Please design the plate that ends a robot's floor track on the side where the cable chain comes out. 120 a year.

Datum: the track's middle and the floor. The bed's last cross wall offers four 13.5 mm holes at ±85, at heights of 100 and 180, reached from inside the bed. The covers that the plate closes off are 618 wide and 327 high, with 24 mm bevels at the top.

The chain's loop, from -45 to 105 across and from 222 up to 557 high, runs straight out past the plate by more than a metre. It may rest on the plate, but must not rub at its sides.

Two buffer posts with M12 studs, 14 long, stand on the inner face at ±256, 278 high. When the carriage overruns, allow a peak of 10 kN on each, pushing the plate outward. The track may be 1,250 wide.

The overrun decides the thickness. A buffer pushes 171 mm outside the nearest screws. On the side where the chain's opening cuts the plate down, the section through those screws is 202 high less two 12 mm threads. At 25 mm thick, 10,000 x 171 / (178 x 25² / 6) = 92 MPa, against 225 for S235 of this thickness.

The opening runs from -66 to 128 and is open at the top, from 222 up. The chain has 21 mm on one side and 23 on the other, and can be laid in from above.

All six M12 threads are blind, 17 deep from the inner face, so the outside stays smooth. The outline is laser cut: it follows the covers at the top, widens to 1,004 at foot level and stops 20 above the floor. The threads are drilled and tapped in a jig.

CAD program (build123d, mm):

```python
"""Open end plate."""

import math
from collections import namedtuple
from build123d import *

X = (1, 0, 0)
Y = (0, 1, 0)
NX = (-1, 0, 0)
CUT = Mode.SUBTRACT
PITCH = {3: 0.5, 4: 0.7, 5: 0.8, 6: 1, 8: 1.25, 10: 1.5, 12: 1.75, 16: 2, 20: 2.5, 22: 1.5, 24: 1.5, 30: 1.5}
CLEARANCE = {3: 3.4, 4: 4.5, 5: 5.5, 6: 6.6, 8: 9, 10: 11, 12: 13.5, 16: 17.5}
COUNTERBORE = {3: 6.5, 4: 8, 5: 10, 6: 11, 8: 15, 10: 18, 12: 20, 16: 26}
COUNTERSINK = 2.25  # times the thread, for the head of ISO 10642
LEAD_IN = 0.5  # chamfer at the mouth of every seat
Cut = namedtuple("Cut", "kind way spots d depth through sink outline", defaults=(0, 0, False, 0, None))


def tapped(m, depth, way, spots, through=False):
    return Cut("tap", way, spots, m, depth, through)


def point(axis, level, u=0, v=0):
    """The point at level on the x, y or z axis, with u and v on the other two in their order."""
    return (level, u, v) if axis[0] else (u, level, v) if axis[1] else (u, v, level)


def grid(axis, level, us, vs):
    return [point(axis, level, u, v) for u in us for v in vs]


def pair(half, middle=0):
    return middle - half, middle + half


def mirrored(half):
    """A symmetric outline from its right half."""
    return half + [(-u, *rest) for u, *rest in reversed(half)]


BEAM_H = 160
BEAM_LOW = 68
BEAM_TOP = BEAM_LOW + BEAM_H
TRAY_LOW = 220
SPLICE_BOLTS = ((-85, 85), (100, 180))
COVER_T = 2
COVER_TOP = 327
COVER_OUT = 309
COVER_BEVEL = 24
FAR_COVER_IN = 128
END_T, END_NOTCH_YS, END_NOTCH_Z = 25, (-66, FAR_COVER_IN), TRAY_LOW + COVER_T
END_HALF = [(502, 20), (502, 110), (461, 153), (COVER_OUT, BEAM_TOP), (COVER_OUT, COVER_TOP - COVER_BEVEL), (COVER_OUT - COVER_BEVEL, COVER_TOP)]
BUFFER_Y = 256
BUFFER_Z = 278
END_CUTS = [tapped(12, 17, NX, grid(X, 0, *SPLICE_BOLTS)), tapped(12, 17, NX, grid(X, 0, pair(BUFFER_Y), [BUFFER_Z]))]


def across(axis, level):
    """The sketch plane across an axis, whose coordinates are those of point()."""
    return Plane.YZ.offset(level) if axis[0] else Plane.XZ.offset(-level) if axis[1] else Plane.XY.offset(level)


def along(spot, way, spin=0):
    """The place at spot whose own z points along way."""
    return Location(Plane(spot, x_dir=Y if way[0] else X, z_dir=way)) * Rot(0, 0, spin)


def rounded(corners):
    """A polygon through corners (u, v) or (u, v, radius)."""
    bends = []
    for before, (u, v, *r), after in zip(corners[-1:] + corners[:-1], corners, corners[1:] + corners[:1]):
        here = Vector(u, v)
        back, on = (Vector(*before[:2]) - here).normalized(), (Vector(*after[:2]) - here).normalized()
        half = math.radians(back.get_angle(on)) / 2
        r = r[0] if r else 0
        bends.append((here + back * (r / math.tan(half)), here + (back + on).normalized() * (r / math.sin(half) - r), here + on * (r / math.tan(half))))
    edges = []
    for (start, middle, end), following in zip(bends, bends[1:] + bends[:1]):
        if (end - start).length > 1e-6:
            edges.append(Edge.make_three_point_arc(start, middle, end))
        if (following[0] - end).length > 1e-6:
            edges.append(Edge.make_line(end, following[0]))
    return Face(Wire(edges))


def hull(circles, inset=0):
    """The outline that runs anticlockwise round circles (u, v, radius); a negative radius makes a hollow flank."""
    circles = [(Vector(u, v), r - inset) for u, v, r in circles]
    if len(circles) == 1:
        return Face(Wire.make_circle(circles[0][1], Plane(circles[0][0])))
    normals = []
    for (a, ra), (b, rb) in zip(circles, circles[1:] + circles[:1]):
        normals.append(math.atan2((b - a).Y, (b - a).X) - math.acos((ra - rb) / (b - a).length))
    rim = lambda k, turn: circles[k][0] + Vector(math.cos(turn), math.sin(turn)) * circles[k][1]
    edges = []
    for k, leaving in enumerate(normals):
        sweep = (leaving - normals[k - 1]) % math.tau - (math.tau if circles[k][1] < 0 else 0)
        edges.append(Edge.make_three_point_arc(rim(k, normals[k - 1]), rim(k, normals[k - 1] + sweep / 2), rim(k, leaving)))
        edges.append(Edge.make_line(rim(k, leaving), rim((k + 1) % len(circles), leaving)))
    return Face(Wire(edges))


def pad(sketch, axis, start, end, mode=Mode.ADD):
    """Extrudes a sketch along an axis, from one level to another."""
    extrude(across(axis, start) * sketch, amount=end - start, dir=axis, mode=mode)


def hole_diameter(cut):
    return CLEARANCE[cut.d] if cut.kind in ("pass", "countersunk") else cut.d


def pilot_depth(cut):
    """A blind tapped hole is drilled two and a half pitches deeper than its thread."""
    return cut.depth + (0 if cut.through else 2.5 * PITCH[cut.d])


def machine(*cuts):
    """Takes holes, seats, pockets and faces out of the part that is being built."""
    for cut in cuts:
        axis = tuple(abs(v) for v in cut.way)
        level, sense = Vector(cut.spots[0]).dot(Vector(axis)), sum(cut.way)
        if cut.kind == "face":
            split(bisect_by=Plane(cut.spots[0], z_dir=cut.way), keep=Keep.TOP)
        elif cut.kind == "pocket":
            pad(hull(cut.outline), axis, *sorted((level, level + sense * cut.depth)), CUT)
        else:
            r = hole_diameter(cut) / 2
            mouth = [(r, 0)]
            if cut.sink:
                mouth = [(COUNTERBORE[cut.d] / 2, 0), (COUNTERBORE[cut.d] / 2, cut.sink), (r, cut.sink)]
            if cut.kind == "countersunk":
                mouth = [(COUNTERSINK * cut.d / 2, 0), (r, COUNTERSINK * cut.d / 2 - r)]
            if cut.kind == "seat":
                mouth = [(r + LEAD_IN, 0), (r, LEAD_IN)]
            floor = [(r, cut.depth), (0, cut.depth)]
            if cut.kind == "tap" and not cut.through:
                core = (cut.d - PITCH[cut.d]) / 2
                floor = [(r, cut.depth), (core, cut.depth), (core, pilot_depth(cut)), (0, pilot_depth(cut))]
            tool = Solid.revolve(Plane.XZ * rounded([(0, 0), *mouth, *floor]), 360, Axis.Z)
            add([along(spot, cut.way) * tool for spot in cut.spots], mode=CUT)


notched = True

with BuildPart() as plate:
    with BuildSketch(Plane.YZ):
        Polygon(*mirrored(END_HALF), align=None)
        if notched:  # lets the chain's loop run out past the end
            with Locations((END_NOTCH_YS[0], END_NOTCH_Z)):
                Rectangle(END_NOTCH_YS[1] - END_NOTCH_YS[0], COVER_TOP, align=Align.MIN, mode=CUT)
    extrude(amount=-END_T)
    machine(*END_CUTS)

result = plate.part
```
